Eight battery cells stand side by side in a vehicle and are connected in series. This part connects one cell's pole to the next.

1. The poles are flat-topped, Ø20, with an M8 thread. Neighbouring poles are 78 mm apart, and foam between the cells lets this vary by up to 1.5 mm.
2. Current: about 180 A continuous, about 410 A for a few seconds.
3. Steel joined to the vehicle's frame runs parallel to the row of poles, 20.5 mm from their axes. Keep at least 5 mm of air to it.
4. A ring terminal for voltage sensing goes under one of the screws.
5. Tightening must not strain the poles.
6. 1,050 a year.

Copper keeps the bar small and cool. At 24 x 3 mm the section is 72 mm², so 180 A is 2.5 A/mm². Over 78 mm the resistance is about 0.019 mΩ, and the loss is 0.6 W. Beside the screw holes 45 mm² is left, and the short peak there is 9.1 A/mm².

The width also covers the Ø20 pole fully. It reaches 12 mm from the poles' axes, which leaves 8.5 mm of air to the steel.

The holes are slots, 12 mm along the bar and 9 mm across. They give an M8 screw 2 mm of room either way, so a cell that sits off its pitch isn't pulled sideways. The bar is 102 mm long with R4 corners, and flat, so either face can go down. It is laser-cut and deburred, as a burr would hold the bar off the pole.

The slots alone leave too little copper under the screws. The sensing terminal's ring is Ø11.6, so straight over a slot 12 mm long it would rest on only about 16 mm². Tightened to 8 N m, an M8 screw pulls with about 5 kN, which would make 310 N/mm² there: the copper would yield, and the joint could work loose and run hot. So every screw has a plain M8 washer, 16 mm across and 1.6 mm thick, straight on the bar, with the ring terminal on top of it. The washer rests on about 110 mm², at 45 N/mm². Screws 16 mm long still reach over 10 mm into the pole. The washers are bought, two for each bar, and the model below is the bar alone.

The model, in build123d:

```python
"""Cell link."""

import math
from build123d import *

CELL = (180, 76, 450)
CELL_PAD = 2
CELL_PITCH = CELL[1] + CELL_PAD
LINK_BAR = (24, 3)


def rounded(points, closed=False):
    """Lines through the points, each (Vector, radius), with arcs at the corners."""
    ends = []
    for k, (p, r) in enumerate(points):
        if not r:
            ends.append((p, p, p))
            continue
        a, b = (points[k - 1][0] - p).normalized(), (points[(k + 1) % len(points)][0] - p).normalized()
        half = math.radians(a.get_angle(b)) / 2
        ends.append((p + a * (r / math.tan(half)), p + (a + b).normalized() * (r / math.sin(half) - r), p + b * (r / math.tan(half))))
    edges = []
    for k, (start, middle, end) in enumerate(ends):
        if (start - end).length > 1e-6:
            edges.append(Edge.make_three_point_arc(start, middle, end))
        if (closed or k + 1 < len(ends)) and (end - (onward := ends[(k + 1) % len(ends)][0])).length > 1e-6:
            edges.append(Edge.make_line(end, onward))
    return Wire(edges)


def corners(path):
    return [(Vector(c[0], c[1]), c[2] if len(c) > 2 else 0) for c in path]


def facing_up(wire):
    face = Face(wire)
    return face if face.normal_at().Z > 0 else -face


def outline(*path):
    """A face through corners (x, y) or (x, y, radius)."""
    return facing_up(rounded(corners(path), closed=True))


def oblong(x0, x1, y0, y1, radius=0):
    return outline((x0, y0, radius), (x1, y0, radius), (x1, y1, radius), (x0, y1, radius))


def centred(length, width, radius=0, at=(0, 0)):
    return oblong(at[0] - length / 2, at[0] + length / 2, at[1] - width / 2, at[1] + width / 2, radius)


def two(pitch, about=(0, 0)):
    return [(about[0] + i * pitch / 2, about[1]) for i in (-1, 1)]


def slab(face, z0, z1):
    return Solid.extrude(Pos(0, 0, z0) * face, (0, 0, z1 - z0))


with BuildPart() as link:
    extrude(centred(CELL_PITCH + LINK_BAR[0], LINK_BAR[0], 4), LINK_BAR[1])
    add([slab(centred(12, 9, 4.4, spot), 0, LINK_BAR[1]) for spot in two(CELL_PITCH)], mode=Mode.SUBTRACT)  # an M8 washer, 16 across, bridges each slot

result = link.part
```
